Two copper blades grip a fixed knife at each end in every pole of an 800 A switch, and this part presses one blade inward with about 60 N at either end, beside copper that runs hot. It lies between the blade's outer face, 26 mm wide, and the parallel wall of a slot in the rotor, 2.2 mm apart when the switch is closed and 2.35 mm when it is open; a pin 5 mm across passes through the middle of blade and slot, which is 26.3 mm wide and whose wall reaches at least 23.5 mm from the pin both ways. With two in each of eight poles, 8,000 are needed a year.

In a gap of 2.2 mm there is no room for coils, so a leaf does the work. It is stamped from 0.76 mm stainless spring steel, which doesn't rust and keeps its force beside warm copper.

The leaf is 46 mm long and 20 mm wide, and so stays within the slot. Its middle, 16 mm long, lies on the rotor's wall, and two 15 mm legs reach down to the blade. Each leg is bent 4.5° further than it sits, which is 1.2 mm at its tip. With EI = 141,000 N mm² that gives 1.2 x 141,000 / (15² x (15/3 + 8)) = 58 N, close to the 60 N asked. Opening the switch relaxes it by only 0.15 mm, so the blades stay pressed.

A 5.4 mm hole goes over the pin and keeps the leaf in place. Beside it the stress is highest: 60 x 15 x 6 / (14.6 x 0.76²) = 640 MPa, which hard-rolled 301 bears.

CAD program (OpenSCAD, mm):

```openscad
// Contact spring.

$fn = 96;

GA22 = 0.76;
BLADE_PIN = 5.2;
LEAF_L = 46;
LEAF_W = 20;
LEAF_H = 2.2;
LEAF_TOP = 16;
LEAF_R = 6;
eps = 0.01;

// The right half of an outline, and its mirror image.
function symmetric(points) =
    concat(points, [for (i = [len(points) - 1 : -1 : 0]) [-points[i].x, points[i].y]]);

// An arc about a centre, from angle a to angle b.
function arc(centre, r, a, b, steps = 8) =
    [for (i = [0 : steps]) let (w = a + (b - a) * i / steps) centre + r * [cos(w), sin(w)]];

// The section of the bent sheet; LEAF_R is the inner radius of its bends.
module leaf_section() {
    rise = LEAF_H - GA22;
    slope = atan(rise / (LEAF_L / 2 - LEAF_TOP / 2));
    bend = [LEAF_TOP / 2 - LEAF_R * tan(slope / 2), rise - LEAF_R];
    tip = [LEAF_L / 2, 0];

    polygon(symmetric(concat(
        arc(bend, LEAF_R, 90, 90 - slope),
        [tip, tip + GA22 * [sin(slope), cos(slope)]],
        arc(bend, LEAF_R + GA22, 90 - slope, 90)
    )));
}

// A leaf drawn as fitted: each of its ends presses the blade with 60 N.
module blade_spring() {
    difference() {
        rotate([90, 0, 90])
            linear_extrude(LEAF_W, center = true)
                leaf_section();
        translate([0, 0, -eps])
            cylinder(r = BLADE_PIN / 2 + 0.1, h = LEAF_H + 2 * eps);
    }
}

blade_spring();
```
